- Job: join a launcher's 22 kg head to its pedestal. The arm pitches from −5° to 45°, and the head rolls on it.
- Datum: pitch axis; positions are forward / up, in mm.
- Pitch: 16 mm pin in flanged bushes (18 outside, 12 long, flange 1), between cheeks 32.8 apart. Pedestal web 29 behind, with a notch 32.8 wide, open upward from 13 below the axis, that lets the arm's back through at high pitch.
- Roll: fixed 20 mm pin along the ball's path, 110 up. The head rolls from −45° to 90°. Its two hinge plates run on the pin at 22–32 and 152–162 forward. They are 25 in radius but widen toward the head, and at 90° they reach 32 below the pin's axis within the arm's width. The front one's bush has a 1.5 flange, which disc springs on the pin press against the arm with 2.5 kN.
- A balance spring, 47 across, sits round the pin between 32 and 120. Its 6.5 mm leg points down at 114.
- Index arc: 137 radius about the roll pin, 18 wide, at 27–32 forward. An M16 × 1.5 plunger with 26 of thread locks it from the front.
- Pitch link: 16 mm pin at 92 / −77, pushing 1.5 kN, 36 to the side.
- Roll lock: 120 N m.
- Outdoors; 150 a year.

Three pins and a plunger have to keep their places relative to each other, so I make the arm in one piece, milled from 30 mm 6061 plate. Its outline is one profile, and only the bores come from other sides.

The roll pin gets two supports: a rear post with 42 mm of bore and a nose with 30.5 mm. Each stands within 2 mm of a hinge plate, so the pin hardly bends. The notch between them is 36 mm deep below the pin, which clears the hinge plate and the spring. A 6.8 mm hole takes the spring's leg. There the disc springs' 2.5 kN, 50 mm above the middle of a section 27 mm deep, gives about 48 MPa.

A leg 25.5 mm thick runs down in front of the index arc, carries the plunger's thread and ends in the tail. A 14 mm slot behind it lets the arc pass. The leg is weakest at the thread: 1.5 kN, 45 mm off its middle and 36 mm aside, gives about 65 MPa.

The heel leans back to 25.5 mm behind the pitch axis, and at the lowest pitch it still clears the web by 0.9 mm.

The part in OpenSCAD (millimetres):

```openscad
// Tilt arm.

$fn = 96;
eps = 0.01;

PITCH_LOW = -5;
PITCH_HIGH = 45;
LEAD_IN = 0.5;
POST_T = 4;
POST_BACK = -105;
POST_INSIDE = POST_BACK + POST_T;
PITCH_Y = -72;
PITCH_BUSH = [16, 18, 12, 24, 1];
ARM_T = 30;
ARM_BACK = 22;
ROLL_RISE = 110;
HEAD_Y = 92;
ROLL_PIN = 20;
ROLL_BUSH = [20, 23, 11.5, 30, 1.5];
WEB_GAP = PITCH_Y - POST_INSIDE;
ARM_SWING = [PITCH_LOW - 2, PITCH_HIGH + 2];
HEEL_DROP = 30;
HEEL_Y = (-WEB_GAP - HEEL_DROP * sin(ARM_SWING[0])) / cos(ARM_SWING[0]);
ARM_CORNER = 6;
ARM_NOSE_H = 48;
ARM_WAIST = 24;
ARM_ARC_SLOT = -13;
// room under the roll axis for the rear roll lug and the balance spring
NOTCH_FRONT = 120;
NOTCH_DROP = 36;
TAIL_Y = 92;
TAIL_DROP = 77;
TAIL_R = 16;
TAIL_SLOPE = 20;
TAIL_SEAT = 16;
BEAM_W = 120;
LUG_T = 10;
ARC_R = 137;
ARC_T = 5;
PLUNGER_D = 16;
PLUNGER_THREAD = 26;
PLUNGER_TRAVEL = 8;
BEAM_BACK = HEAD_Y - BEAM_W / 2;
ARC_GAP = (PLUNGER_TRAVEL - ARC_T) / 2;  // the pin passes the arc by as much as it clears it when pulled
LEG_Y = [BEAM_BACK + ARC_GAP + 0.5, BEAM_BACK + ARC_GAP + PLUNGER_THREAD];  // the arm's leg, which carries the plunger and ends in the tail
INDEX_Z = ROLL_RISE - ARC_R;
NOSE_Y = BEAM_BACK + BEAM_W - ROLL_BUSH[4];  // the front lug alone holds the head along the pin; the rear one floats
BALANCE_Y = NOTCH_FRONT - 6;
BALANCE_HOLE = 6.8;

function polar(radius, angle) = radius * [cos(angle), sin(angle)];
function unit(v) = v / norm(v);

// The points of a corner p between its neighbours a and b, rounded to radius r.
function corner(a, p, b, r) =
    r == 0 ? [p] :
    let (
        u = unit(a - p),
        v = unit(b - p),
        half = acos(u * v) / 2,
        centre = p + unit(u + v) * r / sin(half),
        from = p + u * r / tan(half) - centre,
        start = atan2(from[1], from[0]),
        sweep = sign(cross(p - a, b - p)) * (180 - 2 * half),
        steps = ceil(abs(sweep) * $fn / 360)
    )
    [for (i = [0 : steps]) centre + polar(r, start + sweep * i / steps)];

// A polygon of [point, corner radius] pairs.
module rounded_polygon(corners) {
    n = len(corners);
    polygon([
        for (i = [0 : n - 1])
            each corner(corners[(i + n - 1) % n][0], corners[i][0], corners[(i + 1) % n][0], corners[i][1])
    ]);
}

// A through bore with a lead-in, down from the face that it is entered from.
module led_in_hole(d, depth) {
    translate([0, 0, -depth - eps])
        cylinder(d = d, h = depth + 2 * eps);
    translate([0, 0, -LEAD_IN])
        cylinder(d1 = d, d2 = d + 2 * (LEAD_IN + eps), h = LEAD_IN + eps);
}

// The tilt arm from the side, about the pitch axis: x toward the field, y up.
module arm_outline() {
    top = ROLL_RISE + ARM_T / 2;
    slot_back = BEAM_BACK - LUG_T - 2;
    notch = ROLL_RISE - NOTCH_DROP;
    tail = [for (side = [-1, 1]) [TAIL_Y, -TAIL_DROP] + polar(side * TAIL_R, 90 - TAIL_SLOPE)];
    knees = [for (i = [0, 1]) [LEG_Y[i], tail[i][1] + (tail[i][0] - LEG_Y[i]) * tan(TAIL_SLOPE)]];
    nose = [NOSE_Y, ROLL_RISE - ARM_NOSE_H];
    chin = [ARM_CORNER, -HEEL_DROP];
    waist = [LEG_Y[1], ARM_WAIST];

    difference() {
        union() {
            rounded_polygon([
                [[-ARM_BACK, top], 0],
                [[-ARM_BACK, 0], 2 * ARM_CORNER],
                [[HEEL_Y, -HEEL_DROP], 0],
                [chin, 2 * ARM_CORNER],
                [[slot_back, ARM_ARC_SLOT - ARM_CORNER], 0],
                [[LEG_Y[0], ARM_ARC_SLOT - ARM_CORNER], 0],
                [knees[0], 2 * ARM_CORNER],
                [tail[0], 0],
                [tail[1], 0],
                [knees[1], ARM_CORNER],
                [waist, 2 * ARM_CORNER],
                [nose, 2 * ARM_CORNER],
                [[NOSE_Y, top], 0],
                [[NOTCH_FRONT, top], 0],
                [[NOTCH_FRONT, notch], ARM_CORNER],
                [[slot_back, notch], ARM_CORNER],
                [[slot_back, top], 0]
            ]);
            translate([TAIL_Y, -TAIL_DROP])
                rotate(-TAIL_SLOPE)
                    circle(TAIL_R);
        }
        // the index arc passes here
        translate([(slot_back + LEG_Y[0]) / 2, ARM_ARC_SLOT - ARM_CORNER])
            circle((LEG_Y[0] - slot_back) / 2);
    }
}

module arm_bores() {
    // pitch bushes, one from each side
    for (side = [0, 1])
        mirror([0, 0, side])
            translate([0, 0, ARM_T / 2])
                led_in_hole(PITCH_BUSH[1], ARM_T);
    // tail seat
    translate([TAIL_Y, -TAIL_DROP, ARM_T / 2])
        led_in_hole(TAIL_SEAT, ARM_T);
    // roll pin, from the back
    translate([-ARM_BACK, ROLL_RISE, 0])
        rotate([0, -90, 0])
            led_in_hole(ROLL_PIN, ARM_BACK + NOSE_Y);
}

module arm() {
    difference() {
        linear_extrude(ARM_T, center = true)
            arm_outline();
        arm_bores();
        // M16 x 1.5
        translate([(LEG_Y[0] + LEG_Y[1]) / 2, INDEX_Z, 0])
            rotate([0, 90, 0])
                cylinder(d = PLUNGER_D, h = PLUNGER_THREAD, center = true);
        // balance spring hole, open through the notch's corner fillet
        translate([BALANCE_Y, ROLL_RISE - 2 * NOTCH_DROP, 0])
            rotate([-90, 0, 0])
                cylinder(d = BALANCE_HOLE, h = NOTCH_DROP + ARM_CORNER);
    }
}

arm();
```
